Each side of a small lunar rover rocks on an axle that turns in two ball bearings. This part keeps those bearings apart.

- Both bearings are 20 × 32 × 7 mm and sit in one 32 mm bore in a block of aluminium 6061. Taking the inner face of the outboard bearing as zero, the facing side of the other is at 29 mm.
- It may touch only the outer rings, and must support them inward to 30 mm diameter or less. The inner rings turn and reach out to 24 mm.
- It passes on a light bearing preload and up to 82 N of side thrust, in either direction.
- The outer rings must stay held between the block's own end stops from -40 to +80 °C, in vacuum.
- It goes in by hand after the first bearing.
- 4 are needed a year.

The length is given: 29 mm, with both faces square, because a face out of square tilts a bearing ring. I make it a plain ring in 6061, the same metal as the block, so that block and spacer grow by the same amount and the outer rings stay held.

The outside is 31.9 mm, which slides into the 32 bore by hand. The bore is 28.5. After 0.3 mm chamfers the flat face starts at 29.1, inside the 30 mm that the outer rings need, and the bore stays more than 2 mm clear of the turning inner rings all round. That face has about 104 mm², so 82 N presses on it with 0.8 MPa. Strength plays no part in the choice of wall.

It is turned and bored in one chucking, parted off, and faced on the second side to length. No coating is needed inside a closed bore.

The part in build123d (millimetres):

```python
"""Pivot spacer."""

from build123d import *

PIVOT_BEARING, PIVOT_BEARING_Z = (20, 32, 7), (-46, -10)  # 6804


def turned(corners):
    """A body of revolution about z through (diameter, z) corners, each with its chamfer if it has one."""
    with BuildSketch(Plane.XZ) as section:
        with BuildLine():
            Polyline(*[(c[0] / 2, c[1]) for c in corners], close=True)
        make_face()
        for d, z, size in (c for c in corners if len(c) == 3):
            chamfer(section.vertices().sort_by_distance((d / 2, z, 0))[0], size)
    revolve(section.sketch, Axis.Z)


outer = PIVOT_BEARING[1] - 0.1
inner = 28.5
length = PIVOT_BEARING_Z[1] - PIVOT_BEARING_Z[0] - PIVOT_BEARING[2]
edge = 0.3

with BuildPart() as part:
    turned([c + (edge,) * bool(edge) for c in ((inner, 0), (outer, 0), (outer, length), (inner, length))])

result = part.part
```
